The gearbox inside a show wheel has three planets between a sun and a ring. Specify the planet.

- Sun: 27 teeth, module 0.8, 20° pressure angle, 21.6 mm from the planet's axis.
- Ring: 81 internal teeth on the sun's axis.
- It turns on a fixed steel pin of 2.98 mm.
- It has 8.4 mm of axial room, between a 6 mm steel collar and a 7 mm PTFE washer.
- Each mesh carries up to 43 N, in both directions, at under 30 rpm.
- It must run with plastic-safe grease and no bearing, and must not bind when its printed neighbours are slightly out of place.
- 15 a year.

With a centre distance of 21.6 mm and a sun of 27 teeth, the planet also has 27: 0.8 × (27 + 27) / 2 = 21.6.

Acetal runs on steel with little friction, so the gear needs no bush. The pin presses on the bore with 86 / (3 × 8) = 3.6 MPa. The face is 8 mm wide, which leaves 0.4 mm of end float. A tooth then sees 43 / (8 × 0.8 × 0.35) = 19 MPa, well below what acetal carries, and leaves a margin for uneven sharing.

The blank is turned and reamed to 3.1 mm, and the teeth are hobbed on that bore so that they run true to it. Each tooth is 0.1 mm thin. With a mating gear cut the same way, that gives 0.2 mm of backlash, enough for the errors of printed seats. The bore has a lead-in at one end.

CAD program (build123d, mm):

```python
"""Planet gear. Origin at its front."""

import math
from build123d import *

LEAD_IN = 0.4
RUN = 0.1  # play of a reamed hole on a dowel
MODULE = 0.8
PRESSURE_ANGLE = 20
RING_TEETH = 81
SUN_TEETH = 27
PLANET_TEETH = (RING_TEETH - SUN_TEETH) // 2
THINNING = 0.1  # off each tooth, so 0.2 of backlash in a mesh
PLANET_FACE = 8
PLANET_PIN_D = 3


def polar(radius, angle):
    return radius * math.cos(math.radians(angle)), radius * math.sin(math.radians(angle))


def toothed(teeth, inner, outer, thicker, plane, start=0):
    """An outline of involute teeth between two radii, the first tooth at the angle start."""
    pitch = MODULE * teeth / 2
    base = pitch * math.cos(math.radians(PRESSURE_ANGLE))

    def involute(radius):
        roll = math.acos(min(base / radius, 1))
        return math.tan(roll) - roll

    def half(radius):
        return math.degrees((math.pi * MODULE / 2 + thicker) / (2 * pitch) + involute(pitch) - involute(radius))

    foot, step = max(inner, base), 360 / teeth
    with BuildSketch(plane) as sketch:
        with BuildLine():
            for a in (start + k * step for k in range(teeth)):
                for side in (-1, 1):
                    ThreePointArc(*(polar(r, a + side * half(r)) for r in (foot, pitch, outer)))
                    if foot > inner:
                        Line(polar(inner, a + side * half(foot)), polar(foot, a + side * half(foot)))
                ThreePointArc(polar(outer, a - half(outer)), polar(outer, a), polar(outer, a + half(outer)))
                ThreePointArc(polar(inner, a + half(foot)), polar(inner, a + step / 2), polar(inner, a + step - half(foot)))
        make_face()
    return sketch.sketch


pitch = MODULE * PLANET_TEETH / 2
with BuildPart() as planet:
    extrude(toothed(PLANET_TEETH, pitch - 1.25 * MODULE, pitch + MODULE, -THINNING, Plane.XY), amount=PLANET_FACE, dir=(0, 0, 1))
    with Locations((0, 0, PLANET_FACE)):
        CounterSinkHole((PLANET_PIN_D + RUN) / 2, PLANET_PIN_D / 2 + LEAD_IN, PLANET_FACE, 90)

result = planet.part
```
